A steering servo turns a vertical stem through a toothed belt. This part stands over the belt and carries the servo's sliding plate and the stem's angle encoder.

The datum is the stem's axis at the top of two 40 mm cross tubes, whose centrelines lie 140 mm ahead and 80 mm behind.
- M8 threads in both tubes: 20 mm right and 140 mm left.
- Belt and large pulley: 58 mm radius, up to 69 mm high.
- Servo axis: 120.7 mm left, adjustable by 6 mm. Its 60 mm pulley reaches 70.5 mm high and is fitted from above; four M6 screw heads on a 100 mm circle hang below its plate.
- Stem tip: 12 mm in diameter, 87 mm high. Encoder screws: M4, on a 44 mm circle.
- Belt pull: 2,000 N at peak, toward the stem.
- 200 a year.

The belt pulls the servo toward the stem, so I stand two walls along that pull, where sheet is stiffest. Together with the top and two feet they make a hat section, laser-cut from 4 mm S235 and folded with four bends. It is powder coated.

The top's underside is 74 mm above the tubes, 3.5 mm over the servo pulley. The rear wall's inner face stands 61 mm behind the stem, 3 mm clear of the belt. The section is 246 mm long, and each foot has two 9 mm holes for the M8 screws.

A 68 x 62 mm slot lets the 60 mm pulley down and leaves it the 6 mm of adjustment. Four short slots clear the screw heads over the same travel. Four 8.7 mm holes take pressed-in nuts that lock the servo's plate from above. A 16 mm hole clears the stem's tip by 2 mm all round.

The part in CadQuery (millimetres):

```python
"""Steering bridge."""

import cadquery as cq

WHEELBASE = 900
STEER_Y = -WHEELBASE
BRIDGE_Z = 504
BRIDGE_BOLT_X = (-20, 140)
BRIDGE_X = (-70, 176)
SERVO_X = 120.7
SERVO_PCD = 100
ENCODER_PCD = 44
SERVO_CLAMPS = [(62, 32), (62, -32), (100, -64), (156, -64)]
BELT_TAKE_UP = 6
BEND_R = {2: 2.5, 3: 3.5, 4: 5, 5: 6}  # inner radius by thickness
FRONT_TOP = 430
FRONT_CROSS_Y = (-1040, -820)

(a, b), top = (y - STEER_Y for y in FRONT_CROSS_Y), BRIDGE_Z - FRONT_TOP
t = 4  # sheet thickness

# folded sheet: two feet, two webs and the top
section = [
    (a - 16, 0), (a + 19, 0), (a + 19, top), (b - 19, top), (b - 19, 0), (b + 16, 0),
    (b + 16, t), (b - 19 + t, t), (b - 19 + t, top + t),
    (a + 19 - t, top + t), (a + 19 - t, t), (a - 16, t),
]
bridge = (
    cq.Workplane("YZ")
    .workplane(offset=BRIDGE_X[0])
    .polyline(section)
    .close()
    .extrude(BRIDGE_X[1] - BRIDGE_X[0])
)

# inside of the bends, then outside
bridge = (
    bridge.edges("|X")
    .filter(lambda e: a < e.Center().y < b and 1 < e.Center().z < top + 1)
    .fillet(BEND_R[t])
)
bridge = (
    bridge.edges("|X")
    .filter(lambda e: a < e.Center().y < b and not 1 < e.Center().z < top + 1)
    .fillet(BEND_R[t] + t)
)

# bolt holes in the feet
bridge = (
    bridge.copyWorkplane(cq.Workplane("XY"))
    .pushPoints([(x, y) for x in BRIDGE_BOLT_X for y in (a, b)])
    .circle(9 / 2)
    .cutBlind(t)
)

# encoder and servo clamp holes in the top
bridge = (
    bridge.copyWorkplane(cq.Workplane("XY", origin=(0, 0, top)))
    .pushPoints([(0, 0)])
    .circle(16 / 2)
    .cutBlind(t)
    .pushPoints([(0, ENCODER_PCD / 2), (0, -ENCODER_PCD / 2)])
    .circle(4.5 / 2)
    .cutBlind(t)
    .pushPoints(SERVO_CLAMPS)
    .circle(8.7 / 2)
    .cutBlind(t)
)

# room for pulley and screw heads
bridge = (
    bridge.copyWorkplane(cq.Workplane("XY", origin=(SERVO_X, 0, top)))
    .pushPoints([(0, 0)])
    .slot2D(62 + BELT_TAKE_UP, 62)
    .cutBlind(t)
    .polarArray(SERVO_PCD / 2, 45, 360, 4, rotate=False)
    .slot2D(11.5 + BELT_TAKE_UP, 11.5)
    .cutBlind(t)
)

result = bridge
```
